We need 20,000 seals a year for the cover over a solar inverter's electronics, which hangs outdoors and must keep out dust and water jets (IP65). From the case's middle (x) and underside (y), the seal runs round an opening whose edges lie at x ±195 and y 648, and along the bottom on a crossbar that is flat from y 276 to 304, where the next cover's seal takes the part below y 287. Seven screws close the cover until metal stops leave a gap of 4.2 mm; these stops are 12.3 mm in diameter and stand outside the seal at (0, 667), (±180, 667), (±213.5, 488) and (±213.5, 308), and the cover comes off for service. Along the crossbar, where the stops stand 427 mm apart and the cover has no skirt, a channel welded inside the cover stiffens its edge.

The gap is fixed at 4.2 mm, so the free thickness sets the squeeze. Foam 6 mm thick is pressed by 1.8 / 6 = 30%. If the welded rim lies 0.5 mm too low somewhere, 1.3 / 6 = 22% is left there. Soft foam also keeps the force on seven widely spaced screws small. It must be closed-cell, such as EPDM sponge: open cells pressed by only 30% would let water through.

The seal is one closed frame, 412 × 366, cut from sheet on a steel-rule die. Strips would be cheaper in foam, but each butt joint would be a possible leak. One face is self-adhesive and is stuck to the cover, so that the frame keeps its place when the cover comes off.

The band is 10 mm wide. At the sides it runs from x 196 to 206, 1 mm outside the opening's edge and 1.35 mm inside the nearest stops. No screw hole has to pierce it. Along the bottom it lies from y 293 to 303, on the crossbar's flat and 6 mm from the other seal. Corner radii of 12 outside and 2 inside keep the full width round the bends.

The model, in build123d:

```python
"""Upper gasket at its free thickness. The origin is the frame's middle, which lies at x 0, y 476 on the case."""

from build123d import *

SPLIT = 290
GASKET_T = 6
GASKET_W = 10
CASE_W, CASE_H = 450, 682
SIDE_RIM = 30
END_RIM = 34
OPENING_W = CASE_W - 2 * SIDE_RIM
UPPER_GASKET = (SPLIT + 3, CASE_H - END_RIM + GASKET_W + 1)  # from, to
width = OPENING_W + 2 * GASKET_W + 2
height = UPPER_GASKET[1] - UPPER_GASKET[0]
band = GASKET_W
corner = GASKET_W + 2
t = GASKET_T

with BuildPart() as gasket:
    with BuildSketch():
        RectangleRounded(width, height, corner)
        RectangleRounded(width - 2 * band, height - 2 * band, corner - band, mode=Mode.SUBTRACT)
    extrude(amount=t)

result = gasket.part
```
